Once a pump's rotors are timed, this part locks the driven gear to its sleeve by friction. It presses on the gear's rear face, which is the datum.

The gear is a ring with a 48 mm bore and 59 mm tooth roots. Its front rests on a sleeve flange 56 mm across. The sleeve fills the bore and ends 0.5 mm below the datum; it has six M4 threads, 10 mm deep, equally spaced on a 40 mm circle. They are tightened to 2.7 N m. A shaft nut, 32 mm across, stands in the middle up to 9.5 mm behind the datum, and is already tight when this part goes on.

The housing leaves 73 mm across, and a cover closes it 18.8 mm behind the datum. Fitters reach the screws from that side. The joint carries up to 40 N m, reversing, in oil. One per pump, 300 pumps a year.

The screws sit inside the gear's bore and the gear lies outside them, so the ring has to bridge from one to the other without yielding. Each screw pulls 2.7 / (0.2 × 0.004) = 3.4 kN, 20 kN in all. The ring meets the gear between 48 and 56 mm diameter, about 6 mm outside the screw circle. That rolls the ring with 20,000 × 6 / 2π = 19 N m.

Beside a screw hole 7 mm of width is left. At 9 mm thick the stress there is 19,000 × 6 / (7 × 9²) = 200 MPa, which C45 carries. At 6 mm thick it would be 450 MPa, and the ring would yield.

The outside is 56 mm, like the flange opposite, so the gear is squeezed squarely. The 33 mm bore passes over the nut with 0.5 mm all round. Six 4.5 mm holes clear the screws. It is a plain turned ring, drilled and tumbled to take off the burrs.

The part in FreeCAD (millimetres):

```python
"""Clamp ring."""

import math

import FreeCAD as App
import Part
from FreeCAD import Vector

CLEAR = {4: 4.5, 6: 6.6, 8: 9, 10: 11}  # ISO 273
RING_D = 56
RING_BORE = 33
RING_T = 9
RING_PCD = 40
RING_SCREWS = [
    (RING_PCD / 2 * math.cos(math.radians(a)), RING_PCD / 2 * math.sin(math.radians(a)))
    for a in range(30, 390, 60)
]


def ring(bore, outside, z0, z1):
    base = Vector(0, 0, z0)
    body = Part.makeCylinder(outside / 2, z1 - z0, base)
    return body.cut(Part.makeCylinder(bore / 2, z1 - z0, base))


clamp = ring(RING_BORE, RING_D, 0, RING_T)
for x, y in RING_SCREWS:
    clamp = clamp.cut(Part.makeCylinder(CLEAR[4] / 2, RING_T + 2, Vector(x, y, -1)))

result = clamp
Part.show(result)
```
